The valve block of a hydraulic press is carried by the front wall of its oil tank. This pad sits between them and passes the returning oil.

Datum: the block's lower edge, in the machine's middle; z up.

- Tank: a 7.94 mm wall of S235 that ends at z 116. On it lies a rim, flush in front, up to z 128.7.
- Block: steel, 400 x 100 x 140 mm, 44 kg. Its back stands 18 mm before the wall. Four M10 bolts reach 15 mm out of its back at x ±75, z 37 and 118.
- Return: a 14 mm port at x 5, z 67.5, at 3 bar. An O-ring, 18 mm inside and 23 outside, lies round it in the block's back. Behind, a 21 mm bore leads into the tank.
- The wall warps when parts are welded to it.
- One per machine, 300 machines a year.

The tank wall is too thin to hold M10 bolts well, as 7.94 mm gives five turns, and holes through it would open the tank. A welded pad gives the bolts their thread and leaves the wall closed behind them. The 18 mm between wall and block takes the bolts' 15 mm.

The weight asks little: 430 N at 50 mm from the pad is 22 N m, or about 270 N on the upper pair of bolts, 81 mm above the lower.

The upper bolts lie at z 118, above the wall's edge. So the pad runs on over the rim to z 128.7, which leaves 10.7 mm from the bolts' centres to its top.

The return hole is 14 mm like the block's port. That leaves a flat land under the O-ring, which starts at 18.

I laser-cut it from S235 plate a little over 18 mm, bevel its upper back edge and weld it on. Only then is the face milled and the holes made, since a warped face would let the O-ring leak.

The four bolt holes go right through, and nothing seals the pad's back to the wall round the return, so oil at 3 bar can creep behind the pad to these holes and would come out along dry threads. So the bolts go in with an oil-proof thread sealant, which is renewed whenever they have been out, and the weld runs all round the pad. Along the top it lies in a 4 mm bevel and is ground flush, as the tank's lid seals on the rim. The bevel ends 1.7 mm above the upper bolt holes.

CAD program (build123d, mm):

```python
"""Manifold pad. z is the height in the machine: the block's lower edge, the brief's z 0, lies at 2090. y runs from the tank's wall to the block."""

from build123d import *

X, Y, Z = Vector(1, 0, 0), Vector(0, 1, 0), Vector(0, 0, 1)
SIDES = (-1, 1)
TANK_Y = (840, 1140)
TANK_Z = (1825, 2206)
RIM_T = 12.7
RETURN = (5, 2157.5)
RETURN_D = 14
MANIFOLD_Y = (1158, 1258)
MANIFOLD_Z = (2090, 2230)
MANIFOLD_BOLTS = [(s * 75, z) for s in SIDES for z in (2127, 2208)]
WELD_BEVEL = 4  # for the weld to the tank's rim, which is ground flush


def at(point, z=Z, x=None):
    """A place whose own z, and x if given, point these ways."""
    z = Vector(z)
    return Location(Plane(origin=point, x_dir=(X if abs(z.X) < 0.9 else Y) if x is None else x, z_dir=z))


def span(size):
    return -size / 2, size / 2


def block(xs, ys, zs, mode=Mode.ADD):
    with Locations((sum(xs) / 2, sum(ys) / 2, sum(zs) / 2)):
        Box(abs(xs[1] - xs[0]), abs(ys[1] - ys[0]), abs(zs[1] - zs[0]), mode=mode)


def boss(points, way, d, length, mode=Mode.ADD):
    with Locations(*[at(p, way) for p in points]):
        Cylinder(d / 2, length, align=(Align.CENTER, Align.CENTER, Align.MIN), mode=mode)


def drill(points, way, d, depth):
    boss(points, way, d, depth, Mode.SUBTRACT)


with BuildPart() as pad:
    block(span(220), (0, MANIFOLD_Y[0] - TANK_Y[1]), (MANIFOLD_Z[0], TANK_Z[1] + RIM_T))
    chamfer(pad.edges().filter_by(Axis.X).group_by(Axis.Y)[0].sort_by(Axis.Z)[-1], WELD_BEVEL)
    drill([(x, 0, z) for x, z in MANIFOLD_BOLTS], Y, 10, 20)  # the bolts go in with thread sealant
    drill([(RETURN[0], 0, RETURN[1])], Y, RETURN_D, 20)

result = pad.part
```
